- One of eight there-and-back passes that carry refrigerant through an air-cooled condenser; 24,000 a year.
- Datum: middle of the condenser's width. Both legs lie level, 25 mm apart.
- Fins with 8.2 mm collars fill the space between two end plates. The plates have 8.24 mm holes and outer faces at ±79.2 mm.
- The part is threaded through from one side. It must end up tight in fins and plates, with no solder there.
- Both open ends finish at +86 mm. Connecting tubes, 6.35 mm outside, slide 6 mm into them and are brazed.
- On the closed side the cabinet wall is at -116 mm.
- Refrigerant R134a with ester oil, up to 25 bar.

A U-bend saves the two brazed joints of a separate bend, so each hairpin is a single length of soft copper tube, 7.94 x 0.75 mm, bent back on itself at 12.5 mm radius. The legs are straight for 168 mm, which puts the bend just outside the far end plate.

The tube slides through the 8.2 mm collars at its stock size. Pressure from inside then expands it to 8.24 mm over 159 mm of each leg, just past both plates, and it grips the fins.

The last 6.5 mm at each mouth is clamped and keeps its 6.44 mm bore. A 6.35 mm tube fits there with about 0.05 mm all round, a good gap for brazing.

Expansion thins the wall to 0.72 mm. At 25 bar the hoop stress is 2.5 x 6.81 / (2 x 0.717) = 12 MPa, low for soft copper.

The part in FreeCAD (millimetres):

```python
"""Hairpin. As expanded by pressure into fins and end plates; the clamped mouths and the bend keep their size.

The origin is the centre of one open mouth, at +86 mm from the condenser's middle; x runs from there
toward the bend, against the brief's direction.
"""

from math import sqrt

import FreeCAD as App
import Part
from FreeCAD import Vector

TUBE_516 = (7.94, 0.75)
LAP = 6
ROW_PITCH = 25
EXPANDED_D = 8.24  # the hairpins are laced at their stock size, then expanded to this
HAIRPIN_END = 86
RIGHT = Vector(1, 0, 0)


def make_tube(leg, size):
    """A bent tube; its origin is the start of its centre line."""
    d, wall = size
    return u_turn(leg, d / 2).cut(u_turn(leg, d / 2 - wall))


def u_turn(leg, radius):
    """A solid rod with two legs and a half-turn bend."""
    r = ROW_PITCH / 2
    legs = [Part.makeCylinder(radius, leg, Vector(0, y, 0), RIGHT) for y in (0, ROW_PITCH)]
    disc = Part.Face(Part.Wire(Part.makeCircle(radius, Vector(leg, 0, 0), RIGHT)))
    bend = disc.revolve(Vector(leg, r, 0), Vector(0, 0, 1), 180)
    return legs[0].multiFuse([bend, legs[1]])


LINE_END = HAIRPIN_END - LAP

(d, wall), length = TUBE_516, 2 * LINE_END - 1
bore = sqrt(EXPANDED_D ** 2 - 4 * wall * (d - wall))
blank = make_tube(2 * HAIRPIN_END - 4, TUBE_516)
starts = [Vector(HAIRPIN_END - length / 2, y, 0) for y in (0, ROW_PITCH)]
hairpin = blank.multiFuse([Part.makeCylinder(EXPANDED_D / 2, length, p, RIGHT) for p in starts])
for p in starts:
    hairpin = hairpin.cut(Part.makeCylinder(bore / 2, length, p, RIGHT))

result = hairpin.removeSplitter()
Part.show(result)
```
